The first reduction in a small servo takes the motor's 15,900 rpm, and noise starts here. Design its gear, which runs greased on a fixed 1.5 mm pin; 200,000 a year.

Heights are from 0.1 above the 3.6 mm thrust boss that carries it. Another gear rests on top of it at z 3.3, on the same pin.

The motor's brass pinion is 9.15 away: 9 teeth, module 0.3, 20°, shift +0.5, tip 3.48, z -0.1 to 1.7; ratio 52:9. Our gear then drives an acetal wheel 9.0 away on the same side: 37 teeth, module 0.4, 22.5°, shift -0.45, tip 15.28, z 1.45 to 2.95; ratio 37:8. That wheel is hollow, 8.2 across inside, and passes over the motor's pinion.

On the far side, 10.8 away, stands a fixed 5.0 post. Stall loads are 2 N at the motor and 9 N at the driven wheel.

Unfilled nylon runs quietly against brass, and makes an unlike pair with the acetal wheel. The loads are small, so tooth size follows the ratio and the room: 52 teeth of module 0.3 make a wheel 15.9 across, which passes the post with 0.3 to spare.

A face of 1.0 is enough for 2 N and leaves 0.45 below the acetal wheel that overlaps it. The 8-tooth pinion above is 2.1 long and covers the whole 1.5 face of its mate. Its roots leave 0.5 of wall round the 1.55 bore. On top, a plain ring 2.5 across and 0.2 high is the thrust face, so the next gear doesn't rub on tooth ends.

Both rings of teeth and the bore are formed in one mould half, because any runout between them would be heard at this speed. The gate's stub hides in a well 0.35 deep under the wheel.

CAD program (CadQuery, mm):

```python
"""First gear."""

import math
import cadquery as cq


class Stage:
    def __init__(self, module, pinion, wheel, shift, angle, pinion_addendum, wheel_addendum, backlash):
        self.module, self.pinion, self.wheel = module, pinion, wheel
        self.shift, self.angle = shift, angle
        self.pinion_addendum, self.wheel_addendum = pinion_addendum, wheel_addendum
        self.backlash = backlash


LEAD_IN = 0.3
DECK_Z = 21.2
# Root stresses at stall are pinion / wheel, with the notched values in brackets
STAGE_1 = Stage(0.3, 9, 52, 0.5, 20, 0.8, 1.05, 0.2)  # brass on nylon, 2 N: 10 / 15 (18 / 22) MPa
STAGE_2 = Stage(0.4, 8, 37, 0.45, 22.5, 0.85, 1.05, 0.15)  # nylon on acetal, 9 N: 25 / 34 (46 / 53) MPa
ROOT_CLEARANCE, ROOT_HEIGHT = 0.2, 0.45  # under the mate's tip, and of the full-round root, in modules
centres = lambda stage: stage.module * (stage.pinion + stage.wheel) / 2
CENTRE_PIN_D = 1.5
BORE_PLAY = 0.05
DECK_GAP, WHEEL_GAP, FACE_GAP = 0.3, 0.45, 0.35  # under gear 1, above it, and between the other faces
GEAR_1_FACE = 1.0
GEAR_2_FACE = 1.5
GEAR_1_Z = DECK_Z + DECK_GAP
GEAR_2_Z = GEAR_1_Z + GEAR_1_FACE + WHEEL_GAP
GEAR_3_Z = GEAR_2_Z + GEAR_2_FACE + FACE_GAP
GEAR_1_H = GEAR_3_Z - GEAR_1_Z
GEAR_1_HUB_D, GEAR_1_HUB_H = 2.5, 0.2
GATE_WELL_D, GATE_WELL_H = 1.8, 0.35  # wells that hide the stubs of pin gates
GEAR_1_GATE_X = 3.2


def slope(degrees):
    return math.tan(math.radians(degrees))


def polar(radius, angle):
    return radius * math.cos(angle), radius * math.sin(angle)


def pinion_radius(stage):
    return stage.module * (stage.pinion / 2 + stage.shift + stage.pinion_addendum)


def wheel_radius(stage):
    return stage.module * (stage.wheel / 2 - stage.shift + stage.wheel_addendum)


def toothed(stage, teeth, shift, tip, mate_tip, phase, height):
    """An involute gear with full-round roots; at phase 0 a tooth points to +x, at 0.5 a gap."""
    module, angle = stage.module, math.radians(stage.angle)
    involute = lambda a: math.tan(a) - a
    base, root = module * teeth / 2 * math.cos(angle), centres(stage) - mate_tip - ROOT_CLEARANCE * module
    half_gap = lambda r: (math.pi / 2 - 2 * shift * math.tan(angle) + stage.backlash / 2) / teeth - involute(angle) + involute(math.acos(base / r))
    foot, past = max(base, root + ROOT_HEIGHT * module), tip + 0.05 * module
    radii = [foot + (past - foot) * (k / 5) ** 1.5 for k in range(6)]
    left, right = ([polar(r, side * half_gap(r)) for r in radii] for side in (1, -1))
    gap = (
        cq.Workplane("XY")
        .spline(left[::-1])
        .threePointArc((root, 0), right[0])
        .spline(right[1:], includeCurrent=True)
        .lineTo(past + module / 2, 0)
        .close()
        .extrude(height)
        .val()
    )
    gaps = (
        cq.Workplane("XY")
        .polarArray(0, (0.5 + phase) * 360 / teeth, 360, teeth)
        .eachpoint(lambda place: gap.moved(place))
    )
    return cq.Workplane("XY").circle(tip).extrude(height).cut(gaps)


def pinion(stage, height, toward=0):
    """A pinion with a gap toward its wheel, which stands at that angle."""
    return toothed(stage, stage.pinion, stage.shift, pinion_radius(stage), wheel_radius(stage), (0.5 + toward * stage.pinion / 360) % 1, height)


def wheel(stage, height, toward=180):
    """A wheel with a tooth toward its pinion, which stands at that angle."""
    return toothed(stage, stage.wheel, -stage.shift, wheel_radius(stage), pinion_radius(stage), toward * stage.wheel / 360 % 1, height)


def gate_well(x):
    """A dimple in a gear's underside, in which the stub of its gate stays below the face."""
    return cq.Workplane("XY", origin=(x, 0, 0)).circle(GATE_WELL_D / 2).extrude(GATE_WELL_H, taper=30)


def gear_bore(pin_d, low, high):
    """The running bore of a compound gear, with a lead-in at each end."""
    r, lead = (pin_d + BORE_PLAY) / 2, LEAD_IN * slope(30)
    return (
        cq.Workplane("XZ")
        .polyline([(0, low), (r + lead, low), (r, low + LEAD_IN), (r, high - LEAD_IN), (r + lead, high), (0, high)])
        .close()
        .revolve(360, (0, 0), (0, 1))
    )


# thrust face for gear 3
hub = cq.Workplane("XY", origin=(0, 0, GEAR_1_H)).circle(GEAR_1_HUB_D / 2).extrude(-GEAR_1_HUB_H)

result = (
    wheel(STAGE_1, GEAR_1_FACE)
    .union(pinion(STAGE_2, GEAR_1_H - GEAR_1_FACE - GEAR_1_HUB_H, toward=180).translate((0, 0, GEAR_1_FACE)))
    .union(hub)
    .cut(gear_bore(CENTRE_PIN_D, 0, GEAR_1_H))
    .cut(gate_well(GEAR_1_GATE_X))
)
```
